This screw clamps equipment ears to 19 inch rack rails; we need 5,000,000 a year at a few cents each. Measure everything from the bearing face under the head.

- **Washer:** a nylon ring, 11.0 mm across and 0.8 mm thick, lies against that face. Its 4.45 mm bore has 0.15 mm chamfers. It is pushed on from the tip, must turn freely once seated, and must not come off.
- **Female thread:** 10-32 UNF-2B, minor diameter 3.96 to 4.17 mm. At least 3.5 mm long, it lies 2.3 to 11.8 mm below the face and needs full thread throughout.
- **Start:** pushed into the hole by one hand, the screw leans 8 degrees at most.
- **Room:** 22 mm below the face, 3.2 mm above it; neighbouring screws are 12.7 mm apart.
- **Driver:** No. 2 cross recess.
- **Load:** 2 N m, giving 2.1 kN of pull; occasionally 3 N m and 3.15 kN.

Indoor use; black.

At a few cents each, the screw is headed from 23MnB4 wire and its thread rolled, then hardened and blackened. Turning would waste most of an 11.2 mm bar.

The truss head backs the washer out to 10.8 mm across and leaves 1.5 mm to the next head. Its recess reaches into the neck, so the wing ends slope inward and keep 1.0 mm of metal to the 0.3 mm fillet. That fillet is the most stressed spot and needs a test at 3 N m.

Below the head, a 4.25 mm neck lets the washer turn. The crests then grow to 4.76 mm, 0.31 mm over its bore, and hold it on. They have full height from 2.0 to 14.45 mm, which covers every position of the female thread.

The tip is a 3.5 mm pilot, 2.5 mm long, behind which a cone seats in the hole's mouth. In the largest bore the screw leans 6.2 degrees. The cone also centres the washer as it goes on, and the growing crests spread it.

CAD program (FreeCAD, mm):

```python
"""Screw."""

import FreeCAD as App
import Part
from FreeCAD import Vector
from math import atan, degrees, radians, sqrt, tan

THREAD_D = 4.76  # class 2A: 4.651 to 4.803
PITCH_D = 4.25  # class 2A: 4.211 to 4.288
ROOT_D = 3.82
PITCH = 25.4 / 32
FLANK_ANGLE = 30
LENGTH = 19.05  # under the head, with the pilot
LEAD_L = 1.2  # over which the crests grow to full height, at either end
NECK_D = PITCH_D
NECK_L = PITCH
NECK_FILLET = 0.3
PILOT_D = 3.5
PILOT_L = 2.5
PILOT_FILLET = 0.2
CONE_L = 0.9  # from the pilot up to the blank
HEAD_D = 11.2
HEAD_H = 2.8
RIM_H = 0.5
RIM_FILLET = 0.2
RECESS_SPAN = 4.6  # across the wings, on the dome
WING_ANGLE = 26.5  # slope of the wings' ends
WING_FILLET = 0.1
WING_W = 0.7  # at the base
BASE_D = 2.29  # across the wings at the base
CORE_D = 1.47  # across the flutes at the base
FLUTE_V = 140  # between the two faces of a flute
FLUTE_ANGLE = 5.75  # taper that wedges the bit
POINT_ANGLE = 28
MOUTH_D = 2.4  # bevel that leads the bit in over the flutes
MOUTH_ANGLE = 60  # included
THREAD_START = -LENGTH + PILOT_L + CONE_L
THREAD_END = -NECK_L - LEAD_L
GROOVE_END = -NECK_L - PITCH  # at full depth to two pitches from the head (ASME B18.6.3); it runs out over one more turn
DOME_R = ((HEAD_D / 2) ** 2 + (HEAD_H - RIM_H) ** 2) / 2 / (HEAD_H - RIM_H)


def dome_z(d):
    """Height of the dome over the bearing face, on a circle of diameter d."""
    return HEAD_H - DOME_R + sqrt(DOME_R**2 - (d / 2) ** 2)


BASE_Z = dome_z(RECESS_SPAN) - (RECESS_SPAN - BASE_D) / 2 / tan(radians(WING_ANGLE))
POINT_Z = BASE_Z - BASE_D / 2 * tan(radians(POINT_ANGLE))


def revolve(wire):
    """The solid that a closed wire sweeps round the z axis."""
    return Part.Face(wire).revolve(Vector(0, 0, 0), Vector(0, 0, 1), 360)


def profile(points):
    """A closed polygon through points (x, z) in the XZ plane."""
    return Part.makePolygon([Vector(x, 0, z) for x, z in points + points[:1]])


def circle(solid, d, z):
    """The edge round the axis of a revolved solid, at diameter d and height z."""
    start = Vector(d / 2, 0, z)
    return [
        edge for edge in solid.Edges
        if len(edge.Vertexes) == 1 and edge.Vertexes[0].Point.distanceToPoint(start) < 0.01
    ]


def wing_size(z):
    """Span and width of the recess's wings at height z."""
    rise = z - BASE_Z
    return BASE_D + 2 * rise * tan(radians(WING_ANGLE)), WING_W + sqrt(2) * rise * tan(radians(FLUTE_ANGLE))


def cross(wing):
    """The corners of one wing, repeated four times round the axis."""
    corners = []
    for _ in range(4):
        corners += wing
        wing = [(-y, x) for x, y in wing]
    return corners


def recess_section(z):
    """The outline of the recess's cross at height z."""
    side = wing_size(z)[1] / 2
    core = side + CORE_D / 2 / sqrt(2) - WING_W / 2
    root = core + (core - side) / tan(radians(FLUTE_V / 2 - 45))
    corners = cross([(root, -side), (HEAD_D / 2, -side), (HEAD_D / 2, side), (root, side), (core, core)])
    return Part.makePolygon([Vector(x, y, z) for x, y in corners + corners[:1]])


def recess():
    """The room for the bit: a tapered cross with a flute between each two wings, bounded by two cones."""
    bounds = revolve(profile(
        [(0, POINT_Z), (BASE_D / 2, BASE_Z), (wing_size(HEAD_H)[0] / 2, HEAD_H), (0, HEAD_H)]
    ))
    # Turned to keep the seam of the cones out of the wings
    bounds = bounds.rotated(Vector(0, 0, 0), Vector(0, 0, 1), 30)
    room = Part.makeLoft([recess_section(POINT_Z), recess_section(HEAD_H)], True, True).common(bounds)

    # The sides of the wings' ends
    sides = []
    for edge in room.Edges:
        heights = [vertex.Z for vertex in edge.Vertexes]
        if abs(min(heights) - BASE_Z) < 0.01 and abs(max(heights) - HEAD_H) < 0.01:
            sides.append(edge)
    return room.makeFillet(WING_FILLET, sides)


def headed_blank():
    """The screw before its thread is rolled: the bearing face lies on z = 0, the pilot points to -z."""
    dome = Part.Arc(
        Vector(0, 0, HEAD_H), Vector(HEAD_D / 4, 0, dome_z(HEAD_D / 2)), Vector(HEAD_D / 2, 0, RIM_H)
    ).toShape()
    outline = Part.makePolygon([
        Vector(HEAD_D / 2, 0, RIM_H),
        Vector(HEAD_D / 2, 0, 0),
        Vector(NECK_D / 2, 0, 0),
        Vector(NECK_D / 2, 0, THREAD_START),
        Vector(PILOT_D / 2, 0, -LENGTH + PILOT_L),
        Vector(PILOT_D / 2, 0, -LENGTH),
        Vector(0, 0, -LENGTH),
        Vector(0, 0, HEAD_H),
    ])
    blank = revolve(Part.Wire([dome] + outline.Edges))
    blank = blank.makeFillet(RIM_FILLET, circle(blank, HEAD_D, 0) + circle(blank, HEAD_D, RIM_H))
    blank = blank.makeFillet(NECK_FILLET, circle(blank, NECK_D, 0))
    blank = blank.makeFillet(PILOT_FILLET, circle(blank, PILOT_D, -LENGTH))

    slope = tan(radians(MOUTH_ANGLE / 2))
    mouth_end = dome_z(MOUTH_D) - (MOUTH_D - CORE_D) / 2 / slope
    mouth_h = HEAD_H + 1 - mouth_end
    mouth = Part.makeCone(CORE_D / 2, CORE_D / 2 + mouth_h * slope, mouth_h, Vector(0, 0, mouth_end))
    return blank.cut(recess()).cut(mouth)


def thread_groove(rise=0):
    """One turn of the groove between the crests; it gets shallower by rise on its way."""
    slope = tan(radians(FLANK_ANGLE))
    outside = THREAD_D / 2 + PITCH / 16
    floor = PITCH / 4 - (PITCH_D - ROOT_D) / 2 * slope
    mouth = floor + (outside - ROOT_D / 2) * slope
    cone_angle = degrees(atan(rise / PITCH))
    helix = Part.makeHelix(PITCH, PITCH, THREAD_D / 2, cone_angle)
    section = profile([(ROOT_D / 2, floor), (ROOT_D / 2, -floor), (outside, -mouth), (outside, mouth)])
    return Part.Wire(helix).makePipeShell([section], True, True)


turns = round((LENGTH - PILOT_L - NECK_L) / PITCH)
last_turn, *full_turns = [Vector(0, 0, GROOVE_END - turn * PITCH) for turn in range(turns)]
blank, groove, fading_groove = headed_blank(), thread_groove(), thread_groove(rise=(THREAD_D - NECK_D) / 2)

# The crests rise out of the blank
crests = revolve(profile(
    [(NECK_D / 2, THREAD_START), (THREAD_D / 2, THREAD_START + LEAD_L),
     (THREAD_D / 2, THREAD_END), (NECK_D / 2, -NECK_L)]
))
screw = blank.fuse(crests)

# The groove that the rolling dies leave; it fades out at the neck
for turn in full_turns:
    screw = screw.cut(groove.translated(turn))
screw = screw.cut(fading_groove.translated(last_turn))

result = screw
Part.show(result)
```
